A robot's laser scanner looks out of a slot 46 mm high that runs round the front and both sides of a white steel shell, and this part closes the slot at the back. From the scanner's axis, the shell's sides are 165 mm away, and the slot ends 169 mm behind on each side. The scanner's head is 44 mm across, its beams leave up to 10 mm off the axis, and it must see at least 240 degrees. A loudspeaker with a 40 mm square flange sits behind the middle, on M3 screws 33 mm apart each way, and must be heard through the wall. Hands can reach in. The wall also joins the slot's steel floor and ceiling. Quantity: 300 a year.

To hide nothing, the wall should follow the scanner's own lines of sight. Two flanks at 45 degrees run from the ends of the slot almost toward the scanner's axis, so they lie edge-on to its beams. About 254 degrees stay open even to the beams 10 mm off the axis, which the bends beside the head limit first.

The flanks would meet at the head, so a flat piece about 67 mm wide joins them 38 mm behind the axis. It leaves 16 mm to the head and takes the loudspeaker, with four 4.2 mm holes for press nuts. Seven slots, 4 mm apart and at 2 mm too narrow for a finger, form a grille 34 mm wide and 26 mm high, rounded at the sides.

It is 1.2 mm DC01, laser-cut and bent twice, then welded between floor and ceiling and to the edges of the shell's sides, and powder-coated with the shell. The outline's edges are broken by 0.3 mm on both sides, and the welds fill the groove that this leaves. Hands can touch the grille's slots, where the laser leaves sharp edges, so their front edges are broken by 0.3 mm too. Each flank runs on to the inner corner of the edge of the shell's side: if it ended flush with the side's inner face, it would stop 1 mm short and leave a gap 46 mm high. The side's broken edge leaves 0.2 mm, which the weld closes over the full height.

The part in build123d (millimetres):

```python
"""Slot wall. The origin is on the floor under the robot's middle, x to its right, y forward, z up; the scanner's axis is at x = 0, y = 190."""

import math
from build123d import *

SKIN = 1.21
CLINCH = {3: (4.2, 6.3, 1.5), 4: (5.4, 7.9, 2), 5: (6.4, 8.7, 2)}  # shank, body, height
EDGE_BREAK = 0.3  # outer sheets too large to tumble are brushed in the flat; at the shell's seams the weld fills the groove
SHARP_RIM = 100  # holes with a shorter rim keep their edge: here the clinch nuts' holes; the grille's slots are broken in front only
WIDTH = 330
SLOT_LOW = 191
SLOT_HIGH = 237
SIDE_X = WIDTH / 2
INNER_X = SIDE_X - SKIN
SLOT_Y, GRILLE_Y = 21, 152  # the slot's back wall: at the sides, and in the middle
SPEAKER_Z, SPEAKER_SCREWS, GRILLE_D, GRILLE_SLOT, GRILLE_PITCH = (SLOT_LOW + SLOT_HIGH) / 2, 33, 34, 2, 4


def grid(across, along, x=0, y=0):
    """The four corners of a hole pattern about x, y."""
    return [(x + s * across / 2, y + t * along / 2) for s in (1, -1) for t in (1, -1)]


def bent(plane, t, *corners, r=None):
    """Section of a bent sheet, through the corners of its middle line; the inner radius is r, or one thickness."""
    with BuildSketch(plane) as section:
        with BuildLine():
            FilletPolyline(*corners, radius=(r or t) + t / 2)
        trace(line_width=t)
    return section.sketch


def level(z):
    return Plane.XY.offset(z)


def across(y):
    """The upright plane at y, with x to the right and z up; it faces the rear."""
    return Plane.XZ.offset(-y)


def break_edges(sheet, t, size):
    """Chamfers both sides of a sheet t thick, round its outline and its openings. Size 0 leaves the blank as the laser cuts it."""
    if size:
        sides = sheet.faces().filter_by(lambda face: 2 * face.area > t * sum(edge.length for edge in face.edges()))
        rims = [edge for side in sides for wire in (side.outer_wire(), *side.inner_wires().filter_by(lambda hole: hole.length > SHARP_RIM)) for edge in wire.edges()]
        chamfer([edge for edge in rims if rims.count(edge) == 1], size)  # two sides share the line where a bend begins


edge = EDGE_BREAK

inset = SKIN / 2 / math.sqrt(2)
end, y = (INNER_X + SKIN / 2 - inset, SLOT_Y + SKIN / 2 - inset), GRILLE_Y - SKIN / 2  # the flanks end at the inner corners of the shell's side edges
knee = (end[0] - (y - end[1]), y)
with BuildPart() as wall:
    extrude(bent(level(SLOT_LOW), SKIN, (-end[0], end[1]), (-knee[0], y), knee, end), SLOT_HIGH - SLOT_LOW, dir=(0, 0, 1))
    with BuildSketch(across(GRILLE_Y)):
        for row in range(-3, 4):  # loudspeaker grille
            with Locations((0, SPEAKER_Z + row * GRILLE_PITCH)):
                SlotOverall(round(math.sqrt(GRILLE_D**2 - (2 * row * GRILLE_PITCH) ** 2)), GRILLE_SLOT)
        with Locations(*grid(SPEAKER_SCREWS, SPEAKER_SCREWS, 0, SPEAKER_Z)):
            Circle(CLINCH[3][0] / 2)
    extrude(amount=SKIN, mode=Mode.SUBTRACT)
    break_edges(wall, SKIN, edge)
    if edge:  # hands reach the front of the grille; the nuts' holes, with their shorter rims, stay sharp
        front = wall.faces().sort_by(Axis.Y)[-1]
        chamfer([rim for slot in front.inner_wires().filter_by(lambda hole: hole.length > GRILLE_D) for rim in slot.edges()], edge)

result = wall.part
```
